Along one side of a pallet shuttle, 300 of which are built a year, the lane wheels and sensors need a cover over the top, the outside and the two corners, against splinters and water at -15 to 45 °C. With x from the shuttle's middle, to the right seen from outside, y outward from its centreline and heights above the rails, the cover lies on a side wall (y = 408 to 420, top at 119.5, M3 threads at x = ±190 and ±540), and is clamped to posts ending at y = 481.5 by M6 screws at x = ±522, height 19; a side panel with eight M4 studs, at x = ±203 and ±492 (height 95), ±215 (height 28) and ±543 (height 18), goes outside it. Ø100 wheels turn at x = ±292 and ±410, height 50, out to y = 482 and with their hub discs to 484, a sensor 116 long looks up at (50, 456) and another looks out at x = -564, height 28, and at each end 5 mm is free between x = 590 and 595, behind an end panel whose edge slopes from y = 346 at height 12 to 403 at 109.

One folded sheet covers top, side and corners, and its only seams are the two upright corner edges. I use 2.5 mm 5052-H32, laser-cut, bent to 5 mm outside radius and powder-coated. Small reliefs at the corners let the three folds meet without tearing. Each leaves a hole about 5 mm square at the top of its corner, which would let in splinters and water, and the seam below it stands 0.6 mm open, which would let in water; so both holes and both seams are filled with polyurethane sealant after coating, flush outside, the holes over tape stuck on from inside.

With their hub discs the wheels reach 2.5 mm past the skirt's inner face, level with its outside, so the skirt needs arches. Each spans a wheel pair from x = 235 to 469 and rises to 105, 5 mm over the treads.

The end flaps sit in the 5 mm gap with 1.25 mm on either side. They reach in to y = 340, behind the end panel's sloping edge, so no gap shows.

A 120 x 32 slot serves the upward sensor and a 17 x 15 window the outward one. Countersunk M3 holes keep the top flush. The skirt also has a large middle opening, which the side panel covers.

CAD program (build123d, mm):

```python
"""Near pod cover. It lies on the -y side: the brief's outward y is -y here; x and heights are the brief's."""

from build123d import *

LENGTH = 1194
WIDTH = 972
NEAR, FAR, REAR, FRONT = -1, 1, -1, 1
ENDS = {REAR: "rear", FRONT: "front"}
X, Y, Z = Vector(1, 0, 0), Vector(0, 1, 0), Vector(0, 0, 1)
CLEAR = {3: 3.4, 4: 4.5, 5: 5.5, 6: 6.6, 8: 9}
SUNK_HEAD = 2.24  # ISO 10642, times the thread
LEAD_IN = 0.5
DECK_Z = 122
COVER_T = 2.5
PANEL_T = 2
PANEL_X, FLAP_PLAY = LENGTH / 2 - PANEL_T, 1.25
COVER_X, COVER_Y = PANEL_X - FLAP_PLAY, WIDTH / 2 - PANEL_T
SKIRT_Z = 8
ARCH_X, ARCH_Z, ARCH_R = (237, 467), 103, 52
OPENING_X, OPENING_Z, FLAP_Y, FLAP_Z = 170, 107, 340, 115
SLOT_X, SLOT_Y, SLOT_SIZE = 50, 456, (120, 32)
SIDE_EYE = {NEAR: ((-564, 28), (17, 15)), FAR: ((116, 42), (20, 40))}  # the side sensors' openings: middle, size
PANEL_SCREWS = {NEAR: [(x, 19) for x in (-522, 522)], FAR: [(x, 19) for x in (-522, -193, 193, 522)]}
PANEL_STUDS = [(end * x, z) for end in ENDS for x, z in ((215, 28), (203, 95), (492, 95), (543, 18))]
WALL_T = 12
WALL_Y = 408
WALL_Z = DECK_Z - COVER_T
WALL_MID = WALL_Y + WALL_T / 2
COVER_SCREWS = (-540, -190, 190, 540)


def facing(origin, way):
    """A plane whose z is way; its y points up if it stands upright."""
    return Plane(origin, x_dir=X if abs(way.Z) == 1 else Z.cross(way), z_dir=way)


def outline(corners, radius=0):
    """A polygon; a corner's third number is its own radius."""
    with BuildSketch() as sketch:
        with BuildLine():
            Polyline(*[c[:2] for c in corners], close=True)
        make_face()
        for u, v, r in [(*c, radius)[:3] for c in corners]:
            if r:
                fillet(sketch.vertices().sort_by_distance((u, v, 0))[0], r)
    return sketch.sketch


def both_hands(corners):
    return corners + [(-c[0], *c[1:]) for c in reversed(corners)]


def window(middle, size, radius):
    with BuildSketch() as sketch:
        with Locations(middle):
            RectangleRounded(*size, radius) if radius else Rectangle(*size)
    return sketch.sketch


def pad(sketch, z0, z1, plane=Plane.XY, mode=Mode.ADD):
    extrude(plane.offset(z0) * sketch, z1 - z0, dir=plane.z_dir, mode=mode)


def bosses(places, d, z0, z1, plane=Plane.XY, mode=Mode.ADD):
    with Locations(*[plane.location * Pos(u, v, (z0 + z1) / 2) for u, v in places]):
        Cylinder(d / 2, abs(z1 - z0), mode=mode)


def holes(places, d, z0, z1, plane=Plane.XY):
    bosses(places, d, z0, z1, plane, Mode.SUBTRACT)


def seats(places, d, mouth, floor, plane=Plane.XY, lead=LEAD_IN):
    """Holes with a 45 degree lead-in at the mouth."""
    holes(places, d, mouth, floor, plane)
    way = 1 if floor > mouth else -1
    with Locations(*[plane.location * Pos(u, v, mouth + way * lead / 2) for u, v in places]):
        Cone(*(d / 2 + lead, d / 2)[::way], lead, mode=Mode.SUBTRACT)


def countersunk(places, d, mouth, floor, plane=Plane.XY):
    seats(places, CLEAR[d], mouth, floor, plane, (SUNK_HEAD * d - CLEAR[d]) / 2)


def arches(margin):
    (x0, x1), top = ARCH_X, ARCH_Z + margin
    return [outline([(end * (x0 - margin), 0), (end * (x1 + margin), 0), (end * (x1 + margin), top, ARCH_R), (end * (x0 - margin), top, ARCH_R)]) for end in ENDS]


BEND_R = 2 * COVER_T  # outside
CORNER_RELIEF, CORNER_GAP = 2.5, 0.6  # both are filled with polyurethane sealant after coating, which isn't drawn


def cover_top():
    x, y = COVER_X - BEND_R, -COVER_Y + BEND_R
    return outline(both_hands([(x, -WALL_Y), (x, y + CORNER_RELIEF), (x - CORNER_RELIEF, y + CORNER_RELIEF, 1), (x - CORNER_RELIEF, y)])) - window((SLOT_X, -SLOT_Y), SLOT_SIZE, 3)


def cover_skirt(side):
    """Seen from outside. The side panel hides all but the upper lip and the two corners."""
    (x, z), size = SIDE_EYE[side]
    with BuildSketch() as sketch:
        add(outline(both_hands([(COVER_X, SKIRT_Z), (COVER_X, DECK_Z - BEND_R)])))
        add([*arches(2), window((0, 0), (2 * OPENING_X, 2 * OPENING_Z), 8)], mode=Mode.SUBTRACT)
        if side == NEAR:
            add(window((x, z), size, 5), mode=Mode.SUBTRACT)
        for places, d in ((PANEL_SCREWS[side], 7.2), (PANEL_STUDS, 5.2)):
            with Locations(*places):
                Circle(d / 2, mode=Mode.SUBTRACT)
    return sketch.sketch


def cover_flap():
    y = -COVER_Y + COVER_T + CORNER_GAP
    return outline([(y, SKIRT_Z), (-FLAP_Y, SKIRT_Z, 3), (-FLAP_Y, 30, 3), (-WALL_Y + 20, FLAP_Z - 3, 3), (-WALL_Y, FLAP_Z - 3), (-WALL_Y, DECK_Z - BEND_R), (y, DECK_Z - BEND_R)])


side = NEAR

with BuildSketch() as bend:
    Circle(BEND_R)
    Circle(BEND_R - COVER_T, mode=Mode.SUBTRACT)
    Rectangle(BEND_R, BEND_R, align=Align.MIN, mode=Mode.INTERSECT)
x, y, z = COVER_X - BEND_R, COVER_Y - BEND_R, DECK_Z - BEND_R
with BuildPart() as part:
    pad(cover_top(), WALL_Z, DECK_Z)
    pad(bend.sketch, -x + CORNER_RELIEF, x - CORNER_RELIEF, facing((0, -y, z), -X))
    pad(cover_skirt(side), COVER_Y - COVER_T, COVER_Y, Plane.XZ)
    for end in ENDS:
        pad(bend.sketch, end * WALL_Y, end * (y - CORNER_RELIEF), facing((end * x, 0, z), -end * Y))
        pad(cover_flap(), end * (COVER_X - COVER_T), end * COVER_X, Plane.YZ)
    countersunk([(u, -WALL_MID) for u in COVER_SCREWS], 3, DECK_Z, WALL_Z)

result = part.part
```
